Needed: 6,000 a year of the gear that drives the last wheel in a small robot's gearbox, turning at 550 rpm on a fixed 1.5 mm steel pin with up to 0.032 N m. With heights in mm from the gearbox's inner face, and both mates 11.25 behind the pin at module 0.5 and 20°, a 14-tooth pinion shifted out 0.25 module drives it from 7.45 to 10.9, and it drives a 33-tooth wheel shifted in 0.3 from 11 to 13.6. Below it another gear on the same pin ends at 7.85, and the rim of a wheel beside that one passes under it at 7.45; above, a case boss begins at 13.95.

Each pair shares 45 teeth at this centre distance, which gives a 31-tooth wheel and a 12-tooth pinion. The small pinion takes the hardest tooth load here, 0.032 / 0.003 = 10.7 N. Over the 2.6 mm in mesh that is about 30 MPa at the root, which acetal bears. A shift of 0.3 module keeps its roots from being undercut.

The piece is moulded, and the gate leaves a small stub on the underside, right above moving gears. So the gate sits in a ring recess 0.6 deep, from 4 to 11.2 mm in diameter. The 4 mm hub left inside the ring rests on the gear below, at a small radius where friction costs little. Over the recess the wheel is still 1.9 thick.

Its height runs from 7.95 to 13.85, with 0.1 of play at each end, and the bore is 1.6.

The part in FreeCAD (millimetres):

```python
"""Third gear, about the pin's axis; z = 0 is its underside, 7.95 above the gearbox's inner face."""

import math
import FreeCAD as App
import Part
from FreeCAD import Vector

MODULE, PRESSURE_ANGLE, BACKLASH, DEDENDUM, ROOT_FLARE = 0.5, 20, 0.13, 1.35, 0.1
STAGES = [(9, 23, 0.4), (11, 34, 0.4), (14, 31, 0.25), (12, 33, 0.3)]  # pinion, wheel, profile shift
TOWARD = (0, 0, 180, 0)  # the way from each pinion to its wheel
RUN_PLAY = 0.1
LEAD_IN = 0.3
THIRD_Z = (7.95, 10.45, 13.85)
RECESS_IN, RECESS_OUT, RECESS_DEPTH, RECESS_FLANK = 2, 5.6, 0.6, 0.3  # a ring under the third gear keeps its gate's stub off the gears below
PIN_D = 1.5


def polar(r, degrees):
    return Vector(r * math.cos(math.radians(degrees)), r * math.sin(math.radians(degrees)), 0)


def lead_in(d, z, size=LEAD_IN):
    """What a chamfer takes from the mouth of a hole that runs down from z."""
    return Part.makeCone(d / 2 - 0.1, d / 2 + size, size + 0.1, Vector(0, 0, z - size - 0.1))


def teeth(count, shift, phase):
    """Involute outline with a tooth at the angle phase; pinions under 12 teeth have shortened tips, and the wheels' teeth widen at the root."""
    angle, pitch = math.radians(PRESSURE_ANGLE), MODULE * count / 2
    base, root = pitch * math.cos(angle), pitch - MODULE * (DEDENDUM - shift)
    tip = pitch + MODULE * ((0.9 if count < 12 else 1) + shift)
    thick = MODULE * (math.pi / 2 + 2 * shift * math.tan(angle)) - BACKLASH / 2
    involute = lambda a: math.tan(a) - a
    half = lambda r: math.degrees(thick / (2 * pitch) + involute(angle) - involute(math.acos(min(base / r, 1))))
    start = max(base, root)
    middle = (start + tip) / 2
    foot = half(start) + (math.degrees(ROOT_FLARE / root) if shift < 0 and root < base else 0)
    outline = []
    for k in range(count):
        at, step = phase + k * 360 / count, 360 / count
        if root < base:
            outline.append(Part.LineSegment(polar(root, at - foot), polar(base, at - half(base))))
        outline.append(Part.Arc(*[polar(r, at - half(r)) for r in (start, middle, tip)]))
        outline.append(Part.Arc(polar(tip, at - half(tip)), polar(tip, at), polar(tip, at + half(tip))))
        outline.append(Part.Arc(*[polar(r, at + half(r)) for r in (tip, middle, start)]))
        if root < base:
            outline.append(Part.LineSegment(polar(base, at + half(base)), polar(root, at + foot)))
        outline.append(Part.Arc(polar(root, at + foot), polar(root, at + step / 2), polar(root, at + step - foot)))
    return Part.Face(Part.Wire([curve.toShape() for curve in outline]))


def driven_teeth(stage):
    _, count, shift = STAGES[stage]
    return teeth(count, -shift, TOWARD[stage] + 180 + 180 / count)


def driving_teeth(stage):
    count, _, shift = STAGES[stage]
    return teeth(count, shift, TOWARD[stage])


def compound_gear(stage, levels):
    """The wheel of one stage under the pinion of the next."""
    height, bore = levels[2] - levels[0], PIN_D + RUN_PLAY
    wheel = driven_teeth(stage).extrude(Vector(0, 0, levels[1] - levels[0]))
    pinion = driving_teeth(stage + 1).extrude(Vector(0, 0, height))
    gear = wheel.fuse(pinion).removeSplitter()
    gear = gear.cut(Part.makeCylinder(bore / 2, height))
    return gear.cut(lead_in(bore, height))


gear = compound_gear(2, THIRD_Z)

# recess for the gate; the hub inside it bears on the first gear
profile = Part.makePolygon([
    Vector(RECESS_IN, 0, 0),
    Vector(RECESS_OUT, 0, 0),
    Vector(RECESS_OUT - RECESS_FLANK, 0, RECESS_DEPTH),
    Vector(RECESS_IN + RECESS_FLANK, 0, RECESS_DEPTH),
    Vector(RECESS_IN, 0, 0),
])
recess = Part.Face(profile).revolve(Vector(0, 0, 0), Vector(0, 0, 1), 360)

result = gear.cut(recess).removeSplitter()
Part.show(result)
```
